- The cushion of a gym machine's seat, between a plywood board and a stretched vinyl cover.
- The finished pad is 564 mm long, 244 mm wide at one end and 316 mm at the other, with plan corners of 36 and 80 mm radius.
- The cover is 1 mm thick all round. The board has the same outline as the cushion and is 15 mm thick.
- Finished pad, from the board's back to the cover's top: no more than 65 mm.
- Users up to 150 kg sit on it all day, with their thighs over the long edges.
- The cover must pull down without creases.
- 1,000 a year.

The foam follows the finished outline 1 mm inside it, so the cover brings the pad to size. It is 42 mm thick. With 15 mm of board and 1 mm of cover the pad is 58 mm deep, inside the 65 mm allowed.

The top edge is rounded at 23 mm, more than half the thickness. Thighs then meet a slope and not a corner, and the vinyl has a gentle curve to stretch over. Below the rounding the sides drop straight to the board, which gives the cover a clean line to turn under.

It is moulded in flexible foam of about 60 kg/m³. Moulding gives the rounded edge directly, while slab foam would have to be trimmed by hand on every pad. The underside is flat for gluing to the board.

CAD program (CadQuery, mm):

```python
"""Seat foam."""

import cadquery as cq

SEAT = dict(length=564, near=244, far=316, corners=(36, 80), thick=58, edge=24)
BOARD_T = 15
COVER_T = 1


def cushion(pad, inset, bottom):
    y, near, far = pad["length"] / 2, pad["near"] / 2, pad["far"] / 2
    return (
        cq.Workplane("XY", origin=(0, 0, bottom))
        .polyline([(-near, -y), (near, -y), (far, y), (-far, y)])
        .close()
        .offset2D(-inset)
        .extrude(pad["thick"] - inset - bottom)
        .edges("|Z and <Y")
        .fillet(pad["corners"][0] - inset)
        .edges("|Z and >Y")
        .fillet(pad["corners"][1] - inset)
        .faces(">Z")
        .edges()
        .fillet(pad["edge"] - inset)
    )


pad = SEAT

result = cushion(pad, COVER_T, BOARD_T)
```
